A 5.5 kW boat motor is cooled by the water it runs in. This part holds the motor's stator and passes its heat to that water.

- Length between the two end covers: 124 mm. Measure from the drive end.
- Stator: 71.95 mm across, from 20 to 100 mm, bonded in. It goes in from the far end.
- Cover spigots, 4 mm long: 67.96 mm at the drive end, 71.96 mm at the far end.
- Each cover has four M4 screws on an 80 mm circle, reaching up to 8.5 mm in.
- A sleeve, 88 mm in bore for 18.5 mm at each end and slightly wider between, slides over the full length. Water flows between it and this part, sealed by two O-rings 85 × 2.
- Heat: up to 600 W. Torque: 6.2 N m.
- Salt and fresh water on the outside, dry inside.
- 600 a year.

Heat should cross little metal, so the water runs in a wide groove turned straight into the outside. It reaches from 21 to 103 mm, over nearly the whole stator, and is 4 mm deep. The wall left under it is (80 − 72) / 2 = 4 mm of 6061, which conducts well. Hard anodising protects it from salt water.

The 72 mm bore steps down to 68 mm at 20 mm from the drive end. The step stops the stator at its place, and the smaller bore centres the cover.

An O-ring groove lies at each end, 85 mm across at its floor. With the 88 mm sleeve it leaves 1.5 mm for a 2 mm cord, a squeeze of 25%.

The M4 threads lie in the middle of the wall, on the same radius as the water groove's floor. They are 13 mm deep, and their drilled ends stop more than 5 mm short of that groove. All but these holes is turned from tube.

The part in CadQuery (millimetres):

```python
"""Motor housing. Its axis is z; the drive end lies at z = 103, and the far end at z = 227."""

import cadquery as cq

MOTOR_FACE = 91
MOTOR_PCD = 80
SHIELD_T = 12
HOUSING_D = 88
HOUSING_L = 124
HOUSING_FROM = MOTOR_FACE + SHIELD_T
HOUSING_TO = HOUSING_FROM + HOUSING_L
STACK_D = 72
STACK_FROM = HOUSING_FROM + 20
HOUSING_THREAD = 13
MOTOR_GROOVES = [(85, HOUSING_FROM + 15, HOUSING_FROM + 17.7), (80, HOUSING_FROM + 21, HOUSING_TO - 21), (85, HOUSING_TO - 17.7, HOUSING_TO - 15)]

TAP_DRILL = {3: (2.5, 0.5), 4: (3.3, 0.7), 5: (4.2, 0.8), 6: (5.0, 1.0), 8: (6.8, 1.25)}  # ISO metric: drill and pitch


def blind_hole(place, thread, depth):
    """A tapped hole down the -z of a place, drilled two pitches deeper."""
    core, pitch = TAP_DRILL[thread]
    end = depth + 2 * pitch
    return (
        cq.Workplane("XZ", origin=place)
        .polyline([(0, 0), (0, -end - 0.3 * core), (core / 2, -end), (core / 2, -depth), (thread / 2, -depth), (thread / 2, 0)])
        .close()
        .revolve(360, (0, 0, 0), (0, 1, 0))
    )


outer = (HOUSING_D - 0.08) / 2
seat = STACK_D / 2
lip = (STACK_D - 4) / 2
edge = 0.5

# The tube, with a lead-in on each corner
housing = (
    cq.Workplane("XZ")
    .polyline([
        (outer - edge, HOUSING_FROM),
        (outer, HOUSING_FROM + edge),
        (outer, HOUSING_TO - edge),
        (outer - edge, HOUSING_TO),
        (seat + edge, HOUSING_TO),
        (seat, HOUSING_TO - edge),
        (seat, STACK_FROM),
        (lip + edge, STACK_FROM),
        (lip, STACK_FROM - edge),
        (lip, HOUSING_FROM + edge),
        (lip + edge, HOUSING_FROM),
    ])
    .close()
    .revolve(360, (0, 0, 0), (0, 1, 0))
)

# Grooves around the outside
for d, start, end in MOTOR_GROOVES:
    housing = housing.cut(cq.Workplane("XY", origin=(0, 0, start)).circle(HOUSING_D).circle(d / 2).extrude(end - start))

# Four tapped holes in each end
far_hole = blind_hole((MOTOR_PCD / 2, 0, HOUSING_TO), 4, HOUSING_THREAD)
drive_hole = far_hole.mirror("XY", (0, 0, (HOUSING_FROM + HOUSING_TO) / 2))
for angle in (45, 135, 225, 315):
    for hole in (drive_hole, far_hole):
        housing = housing.cut(hole.rotate((0, 0, 0), (0, 0, 1), angle))

result = housing
```
